Design one blade of a two-blade folding propeller for a spraying drone. Seen from above, it turns counterclockwise.

- The propeller is 584 mm across with a pitch of 224 mm.
- The blade swings on an upright 5 mm pin, 22.5 mm from the rotor's axis.
- The hub's plates stand 8 mm apart at the pin. Two washers of 0.8 mm and a spring washer pressed to 0.7 mm share that height.
- A post 6 mm across stands 11 mm from the pin, toward the rotor's axis. The root must turn past it, and the blade may stop against it at about 110° either way.
- Per propeller: 42 N at 3,650 rpm in hover for about 1.2 N m, and 120 N at 6,200 rpm at most.
- Sun, rain, spray liquid and grit.
- 4,000 a year, and a contractor replaces it as a cheap spare.

The pull outward is the largest force on the root. The blade weighs about 33 g with its centre of mass about 131 mm from the rotor's axis, so at 6,200 rpm it pulls with 0.033 × 0.131 × 649² = 1.8 kN. The root eye is 15.6 mm across, which just passes the post, and 5.7 mm thick, which fills the height left by the washers. Beside the 5.2 mm hole some 59 mm² carries the pull: 31 MPa on average. Lift bends it too; a spin test must settle that.

Outward, the section thins from 5.3 to 1.4 mm, which keeps mass away from the tip. The chord is widest, 49 mm, at 68 mm from the pin and narrows to 22 mm near the tip. From 150 mm from the pin outward, the twist follows the 224 mm pitch, with 4.5 % camber. Nearer the pin both fall short of this: the widest chord stands at 17° instead of 21.5°, and the root is flat, without camber. 

Glass-filled nylon is moulded from a gate at the root, so that the fibres lie along the span, where the pull is.

CAD program (CadQuery, mm):

```python
"""CCW propeller blade."""

from math import atan, pi, radians, tan
import cadquery as cq

FIT = 0.1  # play of a slip fit
PROP_R, PROP_PITCH, BLADE_PIN_X, BLADE_PIN_D = 292, 224, 22.5, 5
ROOT_D = 15.6
ROOT_T = 5.7
BLADE_EDGE = 0.8
BLADE_CUFF, CUFF_T = [(8, -6), (15, -8), (25, -5), (36, 1), (25, 7), (15, 10), (8, 7)], 0.4
CAMBER = 0.045  # of the chord: 42 N a rotor at 3650 rpm and 1.2 N m, 120 N at 6200 rpm and 3.5 N m
BLADE_ROWS = [(3, 6.5, -6.5, 5.3, 0, 0), (18, 13, -11, 5.1, 0, 0.15), (38, 20, -18, 4.4, 0.3, 0.5), (68, 25, -24, 3.7, 0.6, 0.8), (108, 25, -23, 3.2, 1, 0.95),
              (150, 22, -20, 2.7, 1.6, 1), (192, 19, -17, 2.2, 2.4, 1), (232, 15, -14, 1.8, 3.4, 1), (272, 11, -11, 1.4, 4.6, 1)]
SIDES = (1, -1)


def camber_point(row, share, face=0):
    """A point of a blade's section, a share of the chord behind the leading edge; face 1 is the upper side, -1 the lower, 0 the mean line."""
    s, lead, trail, thickness, rise, pitched = row
    y = lead + (trail - lead) * share
    fullness = 2.6 * share ** 0.5 * (1 - share)
    z = rise + (y - (lead + trail) / 2) * tan(pitched * atan(PROP_PITCH / (2 * pi * (s + BLADE_PIN_X)))) + pitched * CAMBER * (lead - trail) * (4 * share * (1 - share) - 0.5)
    return y, z + face * (BLADE_EDGE + (thickness - BLADE_EDGE) * fullness) / 2


def blade_section(row):
    upper, lower = ([camber_point(row, share, face) for share in (0, 0.12, 0.35, 0.65, 1)] for face in SIDES)
    return (
        cq.Workplane("YZ", origin=(row[0], 0, 0))
        .spline(upper)
        .lineTo(*lower[-1])
        .spline(lower[::-1])
        .close()
        .val()
    )


def make_ccw_blade():
    sections = [blade_section(row) for row in BLADE_ROWS]
    tip = PROP_R - BLADE_PIN_X
    foil = cq.Workplane(obj=cq.Solid.makeLoft(sections))

    # the pointed cuff over the root
    cuff = (
        cq.Workplane("XY")
        .polyline(BLADE_CUFF)
        .close()
        .extrude(ROOT_T)
        .intersect(foil.translate((0, 0, CUFF_T)))
    )

    # the rounded tip
    tip_round = cq.Workplane("XY", origin=(tip - 20, 0, 0)).box(40, 27, 40).edges("|Z").fillet(11)
    tip_waste = cq.Workplane("XY", origin=(tip - 0.5, 0, 0)).box(21, 60, 30).cut(tip_round)

    # the root boss, drafted both ways from its middle
    half = ROOT_T / 2
    end_r = ROOT_D / 2 - half * tan(radians(2))
    root = (
        cq.Workplane("XZ")
        .polyline([(0, -half), (end_r, -half), (ROOT_D / 2, 0), (end_r, half), (0, half)])
        .close()
        .revolve(360, (0, 0, 0), (0, 1, 0))
    )
    pin_hole = cq.Workplane("XY", origin=(0, 0, -half)).circle(BLADE_PIN_D / 2 + FIT).extrude(ROOT_T)

    return foil.union(cuff).cut(tip_waste).union(root).cut(pin_hole)


result = make_ccw_blade()
```
